The bottom panel of a TV cabinet closes three spaces side by side and supports the two walls between them. 100 are wanted a year.

Datum: cabinet centreline, front face, ground.
- Front rail: a ledge from 58 to 70 mm back, at height 64; the rail's top is at 82 and the panel must be level with it.
- Rear rail: top at 64, from 394 to 456 back, with pilots for 3 mm screws 425 back, at 337 and 617 either side.
- Corner posts: inner faces 673 either side.
- Back panel: 456 back.
- Walls: 18 thick, centred 233 either side, from 58 to 456 back, lower edges at 76. They must not slide sideways.
- Load: 150 N in each space; 400 N through each wall.
- Humidity swings from 30 to 65% and must not open the joints.

The 18 mm between ledge and rail top is a stock plywood thickness, and plywood this deep moves well under 1 mm through the humidity swing. Solid boards 398 mm deep would move about 4 mm between front rail and back.

The panel is 1345 × 398 mm, leaving 0.5 mm at each post so that a sawing error doesn't hold the frame apart. It spans 324 mm between ledge and rear rail. With 150 N at mid-span, the stress over one space about 430 mm wide is 150 × 324 / 4 / (430 × 18² / 6) = 0.5 MPa.

Two housings 18.2 mm wide and 6 deep run from front to back and hold the walls in line. The 12 mm below them is enough, because each wall runs across the span and bears near both rails.

Four countersunk 3.2 mm holes at the back fasten the panel to the rear rail, with heads flush. The front edge is glued on its ledge, so no screw shows there.

The model, in CadQuery:

```python
"""Floor. The origin is the middle of its top face, 257 mm behind the cabinet's front and 82 mm
above the ground; y points to the back and z up."""

import cadquery as cq

WIDTH = 1460
DEPTH = 460
POST = 57
FRAME = 70
BAY = 448
PLY = 18
BACK_PLY = 4
FIT, END_ROOM = 0.2, 1  # play at the glue faces; room at sawn ends, so that shoulders close
REBATE = 12
HOUSING = 6
TOP_PITCH = 280  # between the two screws in each outer space
SCREW_HOLE = 3.2
SCREW_HEAD = 6
SPAN = WIDTH - 2 * POST
REAR_RAIL = FRAME - 2 * BACK_PLY
PANEL_Y = FRAME - REBATE
PANEL_DEPTH = DEPTH - BACK_PLY - PANEL_Y
PARTITION_X = (BAY + PLY) / 2
DOOR_X = (SPAN + BAY) / 4 + POST / 2


def row(count, pitch, middle=0):
    return [middle + (n - (count - 1) / 2) * pitch for n in range(count)]


TOP_SCREW_X = row(2, TOP_PITCH, -DOOR_X) + row(2, TOP_PITCH, DOOR_X)
FLOOR_SCREWS = [(x, (PANEL_DEPTH - REAR_RAIL) / 2) for x in TOP_SCREW_X]  # into the rear rail

housings = (
    cq.Workplane("XY")
    .pushPoints([(-PARTITION_X, 0), (PARTITION_X, 0)])
    .box(PLY + FIT, PANEL_DEPTH, 2 * HOUSING)
)

floor = (
    cq.Workplane("XY")
    .rect(SPAN - END_ROOM, PANEL_DEPTH)
    .extrude(-PLY)
    .cut(housings)
    .faces(">Z")
    .workplane(origin=(0, 0, 0))
    .pushPoints(FLOOR_SCREWS)
    .cskHole(SCREW_HOLE, SCREW_HEAD, 90)
)

result = floor
```
